For transport, a robot carries a light brace strapped on top of one of its fork pockets. This part is the brace's upright, between a foot plate and a head plate with holes for lashings.

- Foot plate: 480 × 110 mm, 8 mm thick, level. Its upper face is the datum. A 10 mm hole in its middle, under the post, lets rainwater out.
- Head plate: 8 mm thick and upright, fixed flat against the front of the post. It reaches from 415 to 540 mm above the datum.
- Four triangular stiffeners, 62 mm high, stand against the post's foot, one on each side.
- Load: 300 N sideways at the top, from any direction.
- Outdoors for short periods; handled without gloves.
- 2,000 a year.

Flat sides suit this post: the head plate lies against one, and a stiffener stands square on each. Square tube offers that and is equally stiff both ways, which fits a load from any direction.

300 N at 500 mm is 150 N m at the foot. A tube of 40 × 40 × 3 mm has a section modulus of 4,700 mm³, so the steel bears about 32 MPa when the push is square to a side, and about 42 MPa when it is toward a corner, even without help from the stiffeners. S235 yields at 235 MPa. The 3 mm wall also takes fillet welds without burning through.

It is mild steel S235, sawn square to 500 mm, so it stands upright on the foot plate without fitting. That length backs the head plate over its lowest 85 mm.

The sawn ends are deburred for bare hands. Paint goes on after welding, because heat would burn it off the seams.

The model, in build123d:

```python
"""Brace tube."""

from build123d import *

FRONT, BACK, LEFT, RIGHT, UP, DOWN = (Vector(v) for v in ((1, 0, 0), (-1, 0, 0), (0, 1, 0), (0, -1, 0), (0, 0, 1), (0, 0, -1)))
ORIGIN = Vector(0, 0, 0)
BRACE_TUBE = (40, 3, 500)
CUT = Mode.SUBTRACT
SKETCH_PLANES = {"x": (Plane.YZ, FRONT), "y": (Plane.XZ, LEFT), "z": (Plane.XY, UP)}


def oblong(u, v, width, height, radius=0):
    """A rectangle with round corners; a slot, where the radius is half its shorter side."""
    with BuildSketch() as sketch, Locations((u, v)):
        if 2 * radius == min(width, height):
            SlotOverall(max(width, height), min(width, height), rotation=90 * (height > width))
        elif radius:
            RectangleRounded(width, height, radius)
        else:
            Rectangle(width, height)
    return sketch.sketch


def slab(axis, sketch, start, end, edge=0, mode=Mode.ADD, ends=(0, -1), draft=0):
    """Extrudes a sketch along an axis, and rounds the edges of its ends."""
    plane, way = SKETCH_PLANES[axis]
    run = way * (end - start)
    foot = [face if face.normal_at().dot(run) > 0 else -face for face in (Pos(way * start) * (plane * sketch)).faces()]
    with BuildPart() as block:
        extrude(foot, run.length, dir=run.normalized(), taper=draft)
        if edge:
            levels = block.edges().group_by(Axis(ORIGIN, way))
            fillet([e for k in ends for e in levels[k]], edge)
    add(block.part, mode=mode)


side, wall, length = BRACE_TUBE
with BuildPart() as tube:
    slab("z", oblong(0, 0, side, side, 2 * wall), 0, length)
    slab("z", oblong(0, 0, side - 2 * wall, side - 2 * wall, wall), 0, length, mode=CUT)

result = tube.part
```
